A belt pulley at the end of a robot's boom lacks its lower side wall, and the oil seal just below has nothing to run on. One part should do both jobs.

- Datum: lower end of the pulley's teeth, measured downward. Below it the aluminium pulley has a plain hub, 100 diameter and 18 long. A tool bolts against the hub's end face and must touch nothing else.
- Belt: its edge runs 1 above the datum; its back is at radius 67.2.
- Seal: for a 110 shaft, at 4 to 14, lip at about 7. It is pushed on from below after this part.
- The part goes in from below through a 150 mm hole.
- It turns with the pulley, up to 240°/s, among drawing oil and wash water.
- 150 a year.

Water and oil reach the seal's track, so it should not rust: 304, turned from hollow bar. Turning leaves a fine spiral that would carry both under the lip, so the track is then plunge-ground to Ra 0.2 to 0.8. It is not hard, but at 240°/s the lip slides at only 0.23 m/s. Wear of the track is something to look at in service.

The belt's wall is 3 mm thick and 140 across. It stands 2.8 above the belt's back and still passes the 150 hole. It ends 1 mm short of the seal.

Below it a sleeve of 110 outside carries the lip. A 1.5 chamfer at its end would be too short and too steep for the seal: it would start at 107, where a 110 lip needs 104.5 or less, and at 45° it could fold or cut the lip. So the sleeve has a lead-in from 104.5 to 110 over 6 mm, about 25°, with its edges rounded to a radius of 1; it ends 11.5 below the datum, clear of the lip at 7. The part is 17.5 long in all, half a millimetre less than the hub, so the tool seats on the pulley alone.

The bore is 99.92 and is pressed on the hub. The hub grows more than the ring when warm. Even 40 °C colder, only about 0.025 of the 0.08 is lost.

The part in CadQuery (millimetres):

```python
"""Tip flange. z points up; the datum, the lower end of the pulley's teeth, lies at z = -113."""

import cadquery as cq

FIRM = 0.08

BOOM_THICK = 127
BELT_LOW = -112
TIP_SEAL = (110, 150, 10)
PULLEY_FLANGE = 70
HUB_LOW = -BOOM_THICK - 4
TIP_HUB_D = 100
TEETH_LOW = BELT_LOW - 1
LEAD_IN_D, LEAD_IN_LONG, LEAD_IN_EDGE = 104.5, 6, 1  # it opens the seal's lip; its edges are rounded
TIP_FLANGE_PROFILE = [
    ((TIP_HUB_D - FIRM) / 2, HUB_LOW + 0.5),
    (LEAD_IN_D / 2, HUB_LOW + 0.5),
    (TIP_SEAL[0] / 2, HUB_LOW + 0.5 + LEAD_IN_LONG),
    (TIP_SEAL[0] / 2, TEETH_LOW - 3),
    (PULLEY_FLANGE, TEETH_LOW - 3),
    (PULLEY_FLANGE, TEETH_LOW - 1),
    (PULLEY_FLANGE - 1, TEETH_LOW),
    ((TIP_HUB_D - FIRM) / 2 + 0.8, TEETH_LOW),
    ((TIP_HUB_D - FIRM) / 2, TEETH_LOW - 0.8),
]  # the seal runs on its sleeve

flange = cq.Workplane("XZ").polyline(TIP_FLANGE_PROFILE).close().revolve(360, (0, 0, 0), (0, 1, 0))
lead_in = flange.faces("%CONE").faces("<Z")
result = lead_in.edges("%CIRCLE").fillet(LEAD_IN_EDGE)
```
